Outgoing wires of 14 to 6 AWG end in this terminal inside an indoor 30 A busway switch plug, which uses three for the phases and one for earth, 12,000 a year, all tightened from the front. A phase terminal lies on an insulating deck over an M4 screw point, between kerbs 15.6 mm apart, and a fuse clip lies on top of it under the same screw, reaching 6 mm inward and 9.7 mm toward the cable; the clip's seat must be 2 mm above the deck, level with its partner. The earth terminal sits on an M4 stud between two pegs, 15.6 mm apart, 0.9 mm high and 18 mm from the stud toward the cable, and phases at 36 mm pitch need 19 mm of air between them.

One shape has to serve both places, hold thin and thick wire, and carry a fuse clip. Seen from the side it is a flat tang with a block at its end, and that section is the same across the whole width. So I saw it from an extruded aluminium bar, then drill, tap and tin it; tin keeps the joint with copper free of oxide.

The 15 mm width leaves 0.3 mm at each kerb or peg, so the lug can't turn, and 21 mm to the next pole. The tang is 2 mm thick to level the clip. Beside its screw hole it carries 30 / (10.5 x 2) = 1.4 A/mm². The block starts 10 mm from the screw, just clear of the clip.

The wire's bore is 7 mm, wider than the M6 clamping screw, so the screw can follow a thin wire down toward the floor. The block is 18.5 mm high, which leaves 8.5 mm of thread above the bore.

CAD program (OpenSCAD, mm):

```openscad
// Lug.

$fn = 96;

M4_CLEAR = 4.5;
PRONG_T = 2;
LUG = [12, 15, 18.5];       // the block's length, width and height
LUG_TANG = [-7, 10];
LUG_BORE = 7;               // 14 to 6 AWG; wider than the screw, which can follow a thin wire down
LUG_BORE_H = 6.5;
LUG_SCREW_X = LUG_TANG[1] + LUG[0] / 2;
eps = 0.01;

// A rectangle between given edges.
module span(u0, u1, v0, v1) {
    translate([min(u0, u1), min(v0, v1)])
        square([abs(u1 - u0), abs(v1 - v0)]);
}

module lug() {
    difference() {
        rotate([90, 0, 0])
            linear_extrude(LUG[1], center = true)
                union() {
                    span(LUG_TANG[0], LUG_TANG[1], 0, PRONG_T);
                    span(LUG_TANG[1], LUG_TANG[1] + LUG[0], 0, LUG[2]);
                }

        translate([0, 0, -eps])
            cylinder(d = M4_CLEAR, h = PRONG_T + 2 * eps);

        translate([LUG_TANG[1] - eps, 0, LUG_BORE_H])
            rotate([0, 90, 0])
                cylinder(d = LUG_BORE, h = LUG[0] + 2 * eps);

        translate([LUG_SCREW_X, 0, LUG_BORE_H])
            cylinder(r = 6 / 2, h = LUG[2] - LUG_BORE_H + eps);    // M6
    }
}

lug();
```
